- Covers the right flank of an upright cleaning robot, between rear covers, front shell and hood.
- Datum: floor under the drive axle; y forward, z up, mm.
- Outside follows the given body surface; half width 283 at z 300, 266 at z 660.
- Foot z 205; rear edge y 76.5; front edge y 345.
- Hood seam above: a line through (-150,940), (270,811), (385,746), blended.
- A removable door bites into the rear edge. Its border follows the lines through (-150,895), (135,672), (182,520), with the last two corners blended at radii 220 and 200, then back along (176,417), (30,437). Seams are 1.5, but 0.75 along the upper part of the door's border.
- Steel frame behind: M4 screws at (150,235), (302,235), (260,440), (190,760).
- Key switch: M22x1 neck, at (110,760).
- Knocks from trolleys; 5 to 40 °C; white; 300 a year.

This is a large, gently curved panel with no ribs or bosses, wanted 300 times a year. Thermoforming suits that: one simple tool, and a router trims the outline and holes. ABS takes knocks and paint well.

The wall is nominally 3 mm and follows the surface. Everything that holds it sits on the frame, and the panel itself has only holes.

Those holes are 5 mm for M4 screws. The farthest two are 537 mm apart. Against steel, ABS grows by about 78 millionths per degree, so 20 degrees make 0.84 mm. The two holes together give 1 mm, and the panel doesn't buckle.

The bite for the door leaves an inside corner near y 175. It is rounded 8 mm, which the router can follow and which doesn't start a crack when a trolley hits. The key switch clamps in a plain round hole of 22.5 mm. A 22 mm hole would leave the switch's 22 mm neck no play, so it might not go in. The standard hole for this size is 22.3 to 22.7 mm.

The model, in FreeCAD:

```python
"""Right shell."""

import math
import FreeCAD as App
import Part
from FreeCAD import Vector

BODY = (
    (170, -160, 170, 547, 286, 3.1), (300, -167, 300, 536, 283, 3.1), (420, -168, 420, 524, 279, 3.0),
    (540, -164, 540, 508, 273, 2.9), (660, -142, 660, 488, 266, 2.8), (812, -108, 812, 452, 254, 2.6),
    (918, -70, 918, 418, 240, 2.5), (958, -52, 958, 402, 232, 2.5), (981, -28, 990, 380, 224, 2.5),
    (992, 2, 1010, 350, 212, 2.5), (998, 32, 1025, 306, 192, 2.6), (1003, 56, 1032, 262, 166, 2.7),
    (1006, 72, 1032, 234, 140, 2.8),
)
CORNER, WIDEST, REAR_BOW, FRONT_BOW = 0.28, 0.6, 0.12, 0.36  # the plan, in parts of its length
WALL = 3
SEAM = 1.5
COVER_HOLE = 5  # for M4, with room for the covers to grow in the warm
EDGE_R = 8  # the inside corners of the trim lines are rounded for the router
HOOD_EDGE = ((-150, 940, 0), (270, 811, 400), (385, 746, 200), (560, 554, 0))
BAND_TOP = ((-150, 895, 0), (135, 672, 220), (182, 520, 200), (174, 420, 0))
COVER_SEAM = ((-200, 585, 0), (30, 437, 200), (176, 417, 0))
FOOT_Z = 205
REAR_SEAM_Y = 75
FRONT_SEAM_Y = 345
KEY_AT = (110, 760)
SWITCH_HOLE = 22.5  # for the key switch's M22 neck, with play


def ring_sizes(rows, run):
    """The sizes of the ring at run along the profile (its height, below the shoulder), on curves that never overshoot the rows."""
    steps = [max(abs(v - u) for u, v in zip(a, b)) for a, b in zip(rows, rows[1:])]
    runs = [rows[0][0] + sum(steps[:i]) for i in range(len(rows))]
    rates = [[(v - u) / h for u, v in zip(a, b)] for a, b, h in zip(rows, rows[1:], steps)]
    slopes = [rates[0], *([2 * p * q / (p + q) if p * q > 0 else 0 for p, q in zip(a, b)] for a, b in zip(rates, rates[1:])), rates[-1]]
    k = max(i for i in range(len(steps)) if i == 0 or runs[i] <= run)
    t, h = (run - runs[k]) / steps[k], steps[k]
    return [(1 + 2 * t) * (1 - t) ** 2 * a + t * (1 - t) ** 2 * h * p + t * t * (3 - 2 * t) * b + t * t * (t - 1) * h * q
            for a, b, p, q in zip(rows[k], rows[k + 1], slopes[k], slopes[k + 1])]


def skin_point(rows, run, turn):
    """turn: 0 in the middle of the rear, 0.5 on the right, 1 in front."""
    z0, y0, z1, y1, half, n = ring_sizes(rows, run)
    turn = (turn + 1) % 2 - 1
    t = abs(turn)
    if 1 / 3 < t < 2 / 3:
        across, along = 1, CORNER + (1 - 2 * CORNER) * (3 * t - 1)
    else:
        s, c = math.sin(min(t, 1 - t) * 1.5 * math.pi), abs(math.cos(min(t, 1 - t) * 1.5 * math.pi))
        r = (s ** n + c ** n) ** (-1 / n)
        across, along = r * s, CORNER * (1 - r * c) if t < 0.5 else 1 - CORNER * (1 - r * c)
    across *= 1 - (REAR_BOW if along < WIDEST else FRONT_BOW) * (along - WIDEST) ** 2
    return Vector(math.copysign(half * across, turn), y0 + (y1 - y0) * along, z0 + (z1 - z0) * along)


def skin_place(rows, run, turn):
    """A point of the skin and its outward normal."""
    p = skin_point(rows, run, turn)
    normal = (skin_point(rows, run, turn + 1e-4) - p).cross(skin_point(rows, run + 0.05, turn) - p)
    normal.normalize()
    return p, normal


def skin(rows, first, last, depth=0.0):
    """The solid inside the skin, depth under its surface, lofted through rings from run first to run last."""
    count = round((last - first) / 45)
    turns = [k / 24 for k in range(48)]
    rings = []
    for k in range(count + 1):
        run = first + (last - first) * k / count
        points = [p - n * depth for p, n in (skin_place(rows, run, 1 + t) for t in turns)]
        if k in (0, count):  # the end rings are flat
            z0, y0, z1, y1, *_ = ring_sizes(rows, run)
            normal = Vector(0, z0 - z1, y1 - y0)
            normal.normalize()
            level = normal.dot(Vector(0, y0, z0))
            points = [p - normal * (normal.dot(p) - level) for p in points]
        curve = Part.BSplineCurve()
        curve.interpolate(Points=points, PeriodicFlag=True, Parameters=[*turns, 2.0])
        rings.append(Part.Wire([curve.toShape()]))
    return Part.makeLoft(rings, True, False, False, 8)


def on_skin(body, y, z):
    """The point and outward normal of the right side at a place in the side view."""
    inside = body.common(Part.makeLine(Vector(0, y, z), Vector(400, y, z)))
    point = max((v.Point for v in inside.Vertexes), key=lambda p: p.x)
    face = max(body.Faces, key=lambda f: f.Area)
    normal = face.normalAt(*face.Surface.parameter(point))
    return point, normal if normal.x > 0 else normal * -1


def region(x0, x1, *corners):
    """A prism from x0 to x1 on the side view's corners (y, z) or (y, z, radius)."""
    points = [Vector(x0, c[0], c[1]) for c in corners]
    bends = []
    for i, (p, c) in enumerate(zip(points, corners)):
        r = c[2] if len(c) > 2 else 0
        if not r:
            bends.append((p,))
            continue
        a = points[i - 1] - p
        b = points[(i + 1) % len(points)] - p
        a.normalize()
        b.normalize()
        half = a.getAngle(b) / 2
        middle = a + b
        middle.normalize()
        reach = r / math.tan(half)
        bends.append((p + a * reach, p + middle * (r / math.sin(half) - r), p + b * reach))
    edges = []
    for bend, following in zip(bends, bends[1:] + bends[:1]):
        if len(bend) == 3:
            edges.append(Part.Arc(*bend).toShape())
        edges.append(Part.makeLine(bend[-1], following[0]))
    return Part.Face(Part.Wire(edges)).extrude(Vector(x1 - x0, 0, 0))


def beside(line, gap):
    """A seam line moved to its left by gap."""
    ways = []
    for a, b in zip(line, line[1:]):
        way = Vector(b[0] - a[0], b[1] - a[1], 0)
        way.normalize()
        ways.append(way)
    moved = []
    for (y, z, r), a, b in zip(line, [ways[0], *ways], [*ways, ways[-1]]):
        mitre = (a + b) * (1 / (1 + a.dot(b)))
        moved.append((y - mitre.y * gap, z + mitre.x * gap, r and r - gap * math.copysign(1, a.cross(b).z)))
    return moved


def drill_through(shape, places, d, reach=8):
    return shape.cut([Part.makeCylinder(d / 2, 2 * reach, point - normal * reach, normal) for point, normal in places])


COVER_SCREWS = {
    "Chassis": ((150, 235), (302, 235)),
    "Tank shelf": ((260, 440),),
    "Top shelf": ((190, 760),),
}

body = skin(BODY, 170, 950)
x0, x1 = 150, 400

(y0, z0, _), (y1, z1, _) = beside(COVER_SEAM, -SEAM / 2)[1:]
rear_covers = region(x0 - 10, x1 + 10, *BAND_TOP[:-1], (y1 - 2, z1, EDGE_R), (y0, z0), (-250, z0))
above_hood_edge = region(x0 - 10, x1 + 10, *beside(HOOD_EDGE, -SEAM / 2), (600, 1100), (-200, 1100))
outline = Part.makeBox(x1 - x0, FRONT_SEAM_Y - REAR_SEAM_Y - SEAM, 900 - FOOT_Z, Vector(x0, REAR_SEAM_Y + SEAM, FOOT_Z))
outline = outline.cut(rear_covers).cut(above_hood_edge)

p = body.common(outline).cut(skin(BODY, 170, 950, WALL))
p = drill_through(p, [on_skin(body, *spot) for spots in COVER_SCREWS.values() for spot in spots], COVER_HOLE)
p = drill_through(p, [on_skin(body, *KEY_AT)], SWITCH_HOLE)

result = p
Part.show(result)
```
